The mast of our reach truck stands on a trolley with a side plate at each end. A cross beam at the back has to tie the two side plates and the mast's feet together.

x is from the truck's centreline, y from the arm tips, z from the floor. The side plates' inner faces are at x = ±636. The mast's feet are two plates of 20, at x = ±410 to ±430, whose rear edges end at y = 1,905. All four are welded to the beam. Behind, keep within y = 2,010; in height, between z = 180 and 465.

Each rear roller runs at x = ±696 and presses up against its track with 31 kN when a full load hangs on the forks. Assume that the beam alone carries this to the mast's feet. It should also keep the two sides from twisting against each other. 120 a year.

The beam is bent and also resists twist, so a closed section suits it. I take square-cut box tube in S355, 100 x 150 with 10 mm walls, standing upright: y 1,905 to 2,005 and z 300 to 450. It touches the mast's feet in front and stays inside the limit behind.

From roller to mast foot the lever is 696 - 420 = 276 mm. With 31 kN that makes 8.6 kN m. The tube has about 161,000 mm³ with its rounded corners, so the stress is some 53 MPa.

The length is 1,272, exactly between the side plates, whose welds close both ends. Air trapped inside would blow through the last seam. One 8 mm hole at mid-length lets it out; it is in the underside, so that water does not run in.

Sawing and one drilled hole are all the work there is.

The model, in CadQuery:

```python
"""Trolley beam, drawn along z. The origin is the middle of its end at the truck's x = -636, y = 1,955, z = 375; here z runs along the truck's x, x along its y, and y points up."""

import cadquery as cq

TROLLEY_X = 636
REAR_BEAM = (100, 150, 10)


def box_tube(wide, high, wall, long):
    inside = (
        cq.Workplane("XY")
        .rect(wide - 2 * wall, high - 2 * wall)
        .extrude(long)
        .edges("|Z")
        .fillet(wall)
    )
    return (
        cq.Workplane("XY")
        .rect(wide, high)
        .extrude(long)
        .edges("|Z")
        .fillet(2 * wall)
        .cut(inside)
    )


vent = (
    cq.Workplane("XZ", origin=(0, -REAR_BEAM[1] / 2, TROLLEY_X))
    .circle(8 / 2)
    .extrude(-REAR_BEAM[2])
)

result = box_tube(*REAR_BEAM, 2 * TROLLEY_X).cut(vent)
```
